- Purpose: limits how far a robot's wheel carrier can swing down, by catching a rubber buffer on its nose.
- Datum: where the buffer's axis meets the catching face; x forward, z up.
- Buffer: 25 mm across, coming down from above.
- Main plate: underside at z 80, with two M5 threads at x 54, 24 mm apart.
- The buffer's seat moves with it. Its front edge is 21 mm ahead of the datum at level ride, and 25 mm once the carrier has swung down to the stop.
- The drive wheel's tread is 30 mm behind the axis.
- Load: 1.1 kN downward, with the robot tipped back on its rear wheels, without yielding. Knocks at door sills, estimated at up to 1.5 kN, must not fold it.
- The press brake takes steel up to 6 mm.
- Indoors, 1,000 a year.

The catching face lies 80 mm below the plate, and the moving seat is in the way directly above it. So the stop is a Z: a toe under the buffer, a web 32 mm ahead of the axis, which clears the seat by 11 mm at level ride and by 7 mm when the buffer is caught, and a foot under the plate.

It is bent from 6 mm S355, the thickest the brake takes, and is 44 mm wide. The weakest section is the line of the screws, 54 mm from the load, where two 5.5 mm holes leave 33 mm. There 1.1 kN gives 59 N m and 300 MPa, below the yield of 355 MPa. A knock of 1.5 kN passes first yield at that line, but the full section gives way only at about 1.9 kN.

The inside radius is 10 mm, easy on steel this thick. The toe is flat from 12 mm behind the axis to 22 mm ahead of it, so nearly the whole buffer lands on it.

CAD program (CadQuery, mm):

```python
"""Droop stop. A Z under the main plate; the origin is where the lower buffer meets its toe."""

import cadquery as cq

PLATE_Z = 155
CLEAR = {3: 3.4, 4: 4.5, 5: 5.5, 6: 6.6, 8: 9}  # ISO 273 medium
DROOP_STOP_T, DROOP_STOP_R = 6, 10  # and its inside radius: the frame lands on these stops when a sill throws its nose up
DROOP_STOP_Z, DROOP_STOP_W, DROOP_STOP_X, DROOP_STOP_HOLES = 75, 44, (-12, 38, 84), (54, 24)  # from the buffer: toe, web, end of the foot; holes and their pitch

DROOP_STOP_SCREWS = [(DROOP_STOP_HOLES[0], i * DROOP_STOP_HOLES[1] / 2) for i in (-1, 1)]

(toe, web, foot), rise = DROOP_STOP_X, PLATE_Z - DROOP_STOP_Z - DROOP_STOP_T
inside = [(web - DROOP_STOP_T, 0, 0), (web, 0, rise)]
outside = [(web, 0, -DROOP_STOP_T), (web - DROOP_STOP_T, 0, rise + DROOP_STOP_T)]

part = (
    cq.Workplane("XZ")
    .polyline([
        (toe, -DROOP_STOP_T),
        (web, -DROOP_STOP_T),
        (web, rise),
        (foot, rise),
        (foot, rise + DROOP_STOP_T),
        (web - DROOP_STOP_T, rise + DROOP_STOP_T),
        (web - DROOP_STOP_T, 0),
        (toe, 0),
    ])
    .close()
    .extrude(DROOP_STOP_W / 2, both=True)
)
for corner in inside:
    part = part.edges(cq.selectors.NearestToPointSelector(corner)).fillet(DROOP_STOP_R)
for corner in outside:
    part = part.edges(cq.selectors.NearestToPointSelector(corner)).fillet(DROOP_STOP_R + DROOP_STOP_T)

result = (
    part.faces(">Z")
    .workplane(origin=(0, 0, 0))
    .pushPoints(DROOP_STOP_SCREWS)
    .hole(CLEAR[5])
)
```
